A welding robot keeps its position counts with a battery board in a small room at the back of its base. This part closes that room and carries the board, so that both come away together.

Datum: the centre of the room's window, on a flat machined face.
- The window is 116 mm wide and 30 mm high.
- Four M4 threads in the face stand on a 132 × 24 mm rectangle.
- A seal of solid nitrile rubber, 1.5 mm thick, lies between face and part. It is pressed to 1.25 mm, and must be pressed evenly.
- The board, 108 × 24 mm, hangs inside on four pillars on a 100 × 16 mm rectangle. Each pillar has an M3 stud 6 mm long.
- A neighbouring plate ends 22 mm below the datum, and the casting ends 23 mm above it.
- Dust and weld spatter outside; IP54.
- It is taken off by hand for battery changes.
- 500 a year.

The screws stand only beyond the window's ends, so the part must press the seal along two sides with no screw between. That calls for a stiff plate. It is 6 mm of S235 steel, which is stiff enough for soft foam but too weak for solid rubber, as the sums below show. The same thickness gives each pillar's M3 stud its full 6 mm of thread, without nuts or welded bushes. These threads run right through the plate inside the seal, so the studs go in with thread sealant, which keeps water out.

At 60 Shore A (about 3.6 MPa), pressing the rubber from 1.5 to 1.25 mm takes at least 0.6 MPa, or 7.2 N per mm of length on the two 6 mm strips. Over the 132 mm between the screws that load would bow the plate by 0.18 mm, most of the 0.25 mm squeeze. The seal would so lose much of its pressure in the middle, and the need for even pressure would be missed. The seal's designer is therefore asked for soft closed-cell rubber foam instead, 1.5 mm thick, with a steel ring 8 mm across and 1 mm thick round each screw as a stop. The foam's holes for the rings are 7.5 mm, so that it grips them and none is lost at a battery change. Pressed by a third, the foam takes about 0.1 MPa and bows the plate by only 0.03 mm, against a squeeze of 0.5 mm, so the pressure stays even. The plate lies 1 mm off the face, on the rings.

The outline is 146 × 42 mm with 6 mm corners. It laps the window by 15 mm at each end and 6 mm above and below, and stays 1 mm clear of the plate underneath. Four 4.5 mm holes pass the M4 screws.

A flat piece with round holes suits laser cutting, with no tool to pay for. The four M3 holes are drilled and tapped afterwards, as their 2.5 mm cores are too small to laser-cut cleanly in 6 mm steel. Tumbling takes the sharp edge off a part that is handled at each battery change, and powder coating protects it from rust.

The part in FreeCAD (millimetres):

```python
"""Battery cover, drawn in its place on the robot: Z is up and X points into the room.
The brief's datum is at (-280, 0, 142); the plate's inner face lies 1 mm outside it, on the steel rings in the foam seal."""

import FreeCAD as App
import Part
from FreeCAD import Vector

CLEAR = {3: 3.4, 4: 4.5, 5: 5.5, 6: 6.6, 8: 9, 10: 11, 12: 13.5}


def grid(du, dv, centre=(0, 0)):
    return [(centre[0] + a * du / 2, centre[1] + b * dv / 2) for a, b in ((-1, -1), (1, -1), (1, 1), (-1, 1))]


BOX_BACK = -280
PLATE_T = 6
BATTERY_AT = (0, 142)
BATTERY_COVER_SIZE = (146, 42)
BATTERY_GAP = 1                 # steel rings round the screws stop the plate here, with the 1.5 mm foam pressed by a third
BATTERY_SPOTS = grid(132, 24, BATTERY_AT)
BOARD_HOLES = (100, 16)
BATTERY_IN = BOX_BACK - BATTERY_GAP


def round_holes(spots, d):
    return [Part.makeCylinder(d / 2, PLATE_T, Vector(BATTERY_IN - PLATE_T, y, z), Vector(1, 0, 0)) for y, z in spots]


BATTERY_THREADS = round_holes(grid(*BOARD_HOLES, BATTERY_AT), 3)  # right through: the studs go in with thread sealant

corner = grid(*BATTERY_COVER_SIZE, BATTERY_AT)[0]
plate = Part.makeBox(PLATE_T, *BATTERY_COVER_SIZE, Vector(BATTERY_IN - PLATE_T, *corner))
plate = plate.makeFillet(6, [e for e in plate.Edges if e.BoundBox.XLength > PLATE_T / 2])

result = plate.cut(round_holes(BATTERY_SPOTS, CLEAR[4]) + BATTERY_THREADS)
Part.show(result)
```
